On a powered right knee or ankle this part ties two side plates together and houses a spring pack that pushes fore or aft with up to 880 N. Measured up from the joint axis and outward from the inner plate's child-side face, the inner plate's seat is 10.5 mm out (5 mm out below 40 mm up) and the outer plate's 63 mm, each with four M3 screws, 29 mm fore and aft at 63 mm up and 31.5 mm at 44 mm up; a 74 mm drum turns between, up to 50 mm out, and its 62 mm cap from there to 62.5 mm out. The pack is 58 mm long fore and aft and reaches 64.5 mm up, with M3 end threads 60.5 mm up, 21 and 30.5 mm out in front, 30.5 and 40 mm out behind. A 36 × 32 mm sensor board lies 54.5 mm out, screwed 10 mm to either side at 60 mm up, its 2.7 mm cable leaving rearward through a rubber grommet for a 6.5 mm hole, 51 mm up and 58.4 mm out; hands come near the front, and 60 are needed a year.

The spring force has to pass from the pack's ends into both side plates, so the hood is one stiff piece, milled from 7075-T6 and anodised. Separate walls would put joints in that path.

End walls of 5 mm take the pack's screws and, in their edges, the M3 threads for both plates. The roof is 3.5 mm thick, with a shallow panel sunk 1 mm into it. The cavity is open at both plates and toward the drum, so the cutter works from the two ends; its corners have an 8.5 mm radius.

A shelf 3.5 mm thick carries the sensor board. The cable's hole in the rear wall runs out to the edge as a 3.3 mm slot, so the cable is laid in with its plug on.

The front wall continues down to 19 mm above the axis, 1 mm clear of the drum, and closes that gap to fingers up to 50 mm out. Further out, beside the 62 mm cap, the same 76 mm bore would leave 7 mm, which a child's fingertip can enter. The bore therefore ends 51 mm out: the wall keeps its full 5 mm beside the cap, and the gap there is 3.7 mm. The program's hip version, with the visor, keeps the full bore, or its wall would run 2 mm into the cap. The rear wall ends at 40 mm.

The model, in OpenSCAD:

```openscad
// Right hood. Y is up from the joint axis, Z outward from the inner plate's child-side face, and X forward; in the left hood, from which it is mirrored, X is rearward.

$fn = 96;
eps = 0.01;

RING_D = 74;
CHEEK_T = 5;
LEVER_Z = 5.5;
LEVER_T = 5;
NECK_T = LEVER_Z + LEVER_T;  // the cheek is the inner plate, which is thick from here up
NECK_Y = 40;
HOOD_HALF = 34;  // square at its outer top edge, over the sensor board
HOOD_WALL = 5;
HOOD_TOP = 68;
HOOD_ROOF = 64.5;
HOOD_END = 63;
HOOD_HIGH_SCREWS = [[-29, 63], [29, 63]];
HOOD_LOW_SCREWS = [[-31.5, 44], [31.5, 44]];
HOOD_PANEL = [-26, 26, 36, 59, 3.5];  // sunk into the top of the knee's and the ankle's hood
HOOD_PANEL_DEEP = 1;
ROD_Z = [21, 40];
ROD_MIDDLE = (ROD_Z[0] + ROD_Z[1]) / 2;
LUG_Y = 60.5;
FRONT_LUG_Z = [ROD_Z[0], ROD_MIDDLE];
REAR_LUG_Z = [ROD_MIDDLE, ROD_Z[1]];
SENSOR_Y = 47.5;
SENSOR_Z = 54.5;
SENSOR_SHELF_T = 3.5;
SENSOR_HOLES = [[-10, 12.5], [10, 12.5]];
HOOD_OUTLET = [51, 58.4];  // y, z
PLAY = 0.1;
SENSOR_CABLE_D = 2.7;
M3 = 3;
M3_PITCH = 0.5;
M3_CLEARANCE = 3.4;

module rect(x0, x1, y0, y1, r = 0) {
    offset(r = r) offset(delta = -r)
        translate([x0, y0]) square([x1 - x0, y1 - y0]);
}

module pad(start, end) {
    translate([0, 0, start]) linear_extrude(end - start) children();
}

// A hole along +Z from the origin, open at its mouth.
module drilled(d, depth) {
    translate([0, 0, -eps]) cylinder(d = d, h = depth + eps);
}

// A blind thread, and its core hole two pitches deeper.
module tapped(depth) {
    core = M3 - M3_PITCH;
    core_end = depth + 2 * M3_PITCH;
    rotate_extrude()
        polygon([
            [0, -eps], [M3 / 2, -eps], [M3 / 2, depth],
            [core / 2, depth], [core / 2, core_end],
            [0, core_end + core / 2 / tan(70)]
        ]);
}

// The long wall lies in front of the knee and the ankle.
module hood_outline() {
    hull() {
        for (x = [-1, 1])
            translate([x * (HOOD_HALF - 3), HOOD_TOP - 3]) circle(3);
        translate([HOOD_HALF - 1, NECK_Y + 1]) circle(1);
        translate([-HOOD_HALF, NECK_Y]) square(5);
    }
    hull() {
        translate([-HOOD_HALF + 0.5, 19.5]) circle(0.5);
        polygon([[-20, 19], [-20, NECK_Y + 5], [-HOOD_HALF, NECK_Y + 5]]);
    }
}

module inside(roof) {
    half = HOOD_HALF - HOOD_WALL;
    rect(-half, half, -20, roof, 8.5);
}

module left_hood() {
    shelf_z = SENSOR_Z - SENSOR_SHELF_T;
    difference() {
        pad(CHEEK_T, HOOD_END) hood_outline();

        // with the sensor board's shelf
        pad(CHEEK_T - eps, HOOD_END + eps) inside(56);
        pad(CHEEK_T - eps, shelf_z) inside(HOOD_ROOF);
        pad(SENSOR_Z, HOOD_END + eps) inside(HOOD_ROOF);

        // ends past the drum, so that the front wall keeps fingers out beside the cap
        pad(CHEEK_T - eps, shelf_z) circle(d = RING_D + 2, $fn = 288);

        for (p = SENSOR_HOLES)
            translate([p[0], SENSOR_Y + p[1], shelf_z])
                drilled(2.5, SENSOR_SHELF_T + eps);

        pad(CHEEK_T - eps, NECK_T) rect(-50, 50, NECK_Y - PLAY, HOOD_TOP + eps);

        translate([HOOD_HALF, HOOD_OUTLET[0], HOOD_OUTLET[1]])
            rotate([0, -90, 0]) drilled(6.5, HOOD_WALL + 1);
        pad(HOOD_OUTLET[1], HOOD_END + eps)
            hull()
                for (x = [0, 50])
                    translate([x, HOOD_OUTLET[0]]) circle(d = SENSOR_CABLE_D + 0.6);

        for (z = REAR_LUG_Z)
            translate([HOOD_HALF, LUG_Y, z])
                rotate([0, -90, 0]) drilled(M3_CLEARANCE, 12);
        for (z = FRONT_LUG_Z)
            translate([-HOOD_HALF, LUG_Y, z])
                rotate([0, 90, 0]) drilled(M3_CLEARANCE, 12);

        translate([0, HOOD_TOP + eps, 0])
            rotate([90, 0, 0])
                linear_extrude(HOOD_PANEL_DEEP + eps)
                    rect(HOOD_PANEL[0], HOOD_PANEL[1], HOOD_PANEL[2], HOOD_PANEL[3], HOOD_PANEL[4]);

        for (p = concat(HOOD_HIGH_SCREWS, HOOD_LOW_SCREWS)) {
            translate([p[0], p[1], NECK_T]) tapped(8);
            translate([p[0], p[1], HOOD_END]) mirror([0, 0, 1]) tapped(7);
        }
    }
}

module right_hood() {
    mirror([1, 0, 0]) left_hood();
}

right_hood();
```
